A small clean-water tank at the back of a floor robot needs a permanent top, which also has to hold the tank in place. The tank is an ABS tub with 1.7 mm walls. Seen from above and measured from the robot's centre, it is bounded by a straight front 129.5 mm behind, sides 1.3 and 68 mm to the left, and an arc of 168.8 mm radius. Its rim is 84.7 mm above the floor. Two screw posts of the same height, for 2.2 mm screws, stand 120 mm behind the centre, 22 and 46 mm to the left. An overflow pipe inside ends 2.2 mm below the rim, and the robot's cover begins 4.9 mm above it, or 3.3 mm at the arc. Tank and water weigh 0.15 kg; reckon with ten times that in a knock. There is no pressure. Production is 300,000 a year.

The lid is never opened, so I weld it: no seal, no clips. ABS on ABS makes a sound joint. A flat plate, 2 mm thick, follows the tank's outline and lies on its rim. The weld is ultrasonic, the quick way at this volume. Flat on flat, the joint would melt unevenly and could leak or let go, so a closed ridge on the plate's underside starts it. The ridge runs along the middle of the tank's 1.7 mm rim, 0.4 mm high and 0.8 mm wide at its foot; it melts down to a film of less than 0.1 mm, so the ears still meet their posts.

A skirt below it, 1.2 mm thick and 1.5 mm deep, fits inside the tank's walls with 0.1 mm of play. It centres the lid for welding and ends above the overflow's mouth.

Two ears, 7 mm wide, run forward from the plate to the posts, so lid and mounting are one piece. In a knock each would carry 7.4 N at 25 mm from its screw's head: 185 N mm / 4.7 mm³ = 39 MPa, near ABS's yield. But after 1.3 mm the lid's rear meets the cover, which then takes the load. The ears have the plate's own thickness and underside, since posts and rim are level. With screw heads of 1.8 mm, about 1 mm stays free under the cover. The mould needs no slides.

CAD program (CadQuery, mm):

```python
"""Clean lid."""

import math
import cadquery as cq

DRAFT = 0.6
THIN = 2
SMALL = 2.2  # thread-forming screws
CLEAR = {SMALL: 2.5}
BODY_R = 172
TANK_X = -129.5
TANK_Y = (1.3, 68)
TANK_Z = (24.8, 84.7)
TANK_SCREWS = [(-120, 22), (-120, 46)]
TANK_R = BODY_R - 3.2
TANK_CORNER = 3.6
TANK_WALL = 1.7


def tank_outline(grow=0):
    """The tank's outline at its rim, grown by so much: three straight sides and an arc about the body's axis."""
    r = TANK_CORNER + grow
    x1, y0, y1 = TANK_X + grow, TANK_Y[0] - grow, TANK_Y[1] + grow

    # centres of the corners at the arc, and where these corners meet it
    reach = TANK_R - TANK_CORNER
    low_y, high_y = TANK_Y[0] + TANK_CORNER, TANK_Y[1] - TANK_CORNER
    low_x, high_x = -math.sqrt(reach**2 - low_y**2), -math.sqrt(reach**2 - high_y**2)
    k = (TANK_R + grow) / reach

    return (
        cq.Workplane("XY", origin=(0, 0, TANK_Z[1]))
        .moveTo(low_x, y0)
        .lineTo(x1 - r, y0)
        .tangentArcPoint((x1, y0 + r), relative=False)
        .lineTo(x1, y1 - r)
        .tangentArcPoint((x1 - r, y1), relative=False)
        .lineTo(high_x, y1)
        .tangentArcPoint((high_x * k, high_y * k), relative=False)
        .tangentArcPoint((low_x * k, low_y * k), relative=False)
        .tangentArcPoint((low_x, y0), relative=False)
        .close()
    )


def tank_lid(gap, depth):
    plate = tank_outline().extrude(THIN, taper=DRAFT)
    rim = tank_outline(-TANK_WALL - gap).extrude(-depth).cut(tank_outline(-TANK_WALL - gap - 1.2).extrude(-depth))
    return plate.union(rim)


def make_clean_lid():
    lid = tank_lid(0.1, 1.5)

    foot, high = 0.8, 0.4  # ridge along the middle of the tank's rim; it melts first, and starts the ultrasonic weld
    ridge = (
        tank_outline((foot - TANK_WALL) / 2)
        .extrude(-high, taper=44)
        .cut(tank_outline((-foot - TANK_WALL) / 2).extrude(-high, taper=-44))
    )
    lid = lid.union(ridge)

    for x, y in TANK_SCREWS:
        x0, x1 = TANK_X - 1, x + 3.5
        lug = cq.Sketch().rect(x1 - x0, 7).vertices().fillet(1)
        lid = lid.union(
            cq.Workplane("XY", origin=((x0 + x1) / 2, y, TANK_Z[1])).placeSketch(lug).extrude(THIN, taper=DRAFT)
        )

    screws = (
        cq.Workplane("XY", origin=(0, 0, TANK_Z[1]))
        .pushPoints(TANK_SCREWS)
        .circle(CLEAR[SMALL] / 2)
        .extrude(2 * THIN)
    )
    return lid.cut(screws)


result = make_clean_lid()
```
